Every vibratory feeder drive, 300 a year, has to show its maker, type and supply data (0 to 250 V, 50 to 300 Hz, 165 mA) on the outside of its guard. The guard is a painted steel band, 137 mm high and 145.4 mm in outside radius, used indoors at 0 to 40 °C; when a fitter takes it off he springs it open to a radius of about 197 mm, and the plate must stay on through that.

The plate has to hold on to a curved sheet that is bent open now and then, so it is thin and already curved. It is cut by laser from 0.3 mm aluminium 1050-H14, curved to the guard's 145.4 mm radius, painted white, printed with the data and glued on.

- **Curved beforehand:** a flat plate pressed on to the guard would carry 70,000 × 0.15 / 145 = 72 MPa. It would stay elastic and pull at the glue at its ends all the time.
- **0.3 mm thick:** when the guard opens to 197 mm, bending the plate along takes only 70,000 × 0.3³ / 12 × (1/145 − 1/197) = 0.3 N·mm per mm of width, so it hardly pulls the glue off the guard. But the guard's outer face also shortens under the plate, which shifts the plate's ends along it by (0.4 + 0.15) × (1/145 − 1/197) × 43 = 0.04 mm. A stiff glue could crack there, so the glue is an acrylic adhesive film 0.13 mm thick. It sets the plate that much further out, which makes the shift (0.4 + 0.13 + 0.15) × (1/145 − 1/197) × 43 = 0.05 mm, and this shears the film by only 0.4 of its thickness.
- **Size:** 86 mm round the curve and 24 mm high, for a few lines of data.
- **Printed data:** with paint alone the plate would be blank and show none of what it is there for. Before it is glued on, maker, type and supply data are printed on the white paint, in black two-part ink, which oil and cleaner don't take off once it has cured. The plate is already curved, so the ink is put on with a soft pad, which follows the curve. Four lines of 3 mm letters, 5 mm apart, take 3 × 5 + 3 = 18 of the 24 mm.

CAD program (CadQuery, mm):

```python
"""Rating plate."""

import math
import cadquery as cq

SPIGOT_R = 145
COVER_T = 0.8
COVER_GRIP = 0.4  # the guard is rolled this much tighter than the round rim of the drive's base (SPIGOT_R), which it grips
COVER_R = SPIGOT_R - COVER_GRIP + COVER_T
LABEL_SPAN = 17
LABEL_H = 24  # room for four lines of data, pad-printed on the white paint
LABEL_T = 0.3


def sin(angle):
    return math.sin(math.radians(angle))


def cos(angle):
    return math.cos(math.radians(angle))


def polar(radius, angle):
    return (radius * cos(angle), radius * sin(angle))


def sector(inner, outer, start, end):
    """Part of a ring, counter-clockwise from start to end."""
    middle = (start + end) / 2
    return (
        cq.Workplane("XY")
        .moveTo(*polar(outer, start))
        .threePointArc(polar(outer, middle), polar(outer, end))
        .lineTo(*polar(inner, end))
        .threePointArc(polar(inner, middle), polar(inner, start))
        .close()
    )


inner = COVER_R
thickness = LABEL_T
start = -LABEL_SPAN
end = LABEL_SPAN
height = LABEL_H

result = sector(inner, inner + thickness, start, end).extrude(height)
```
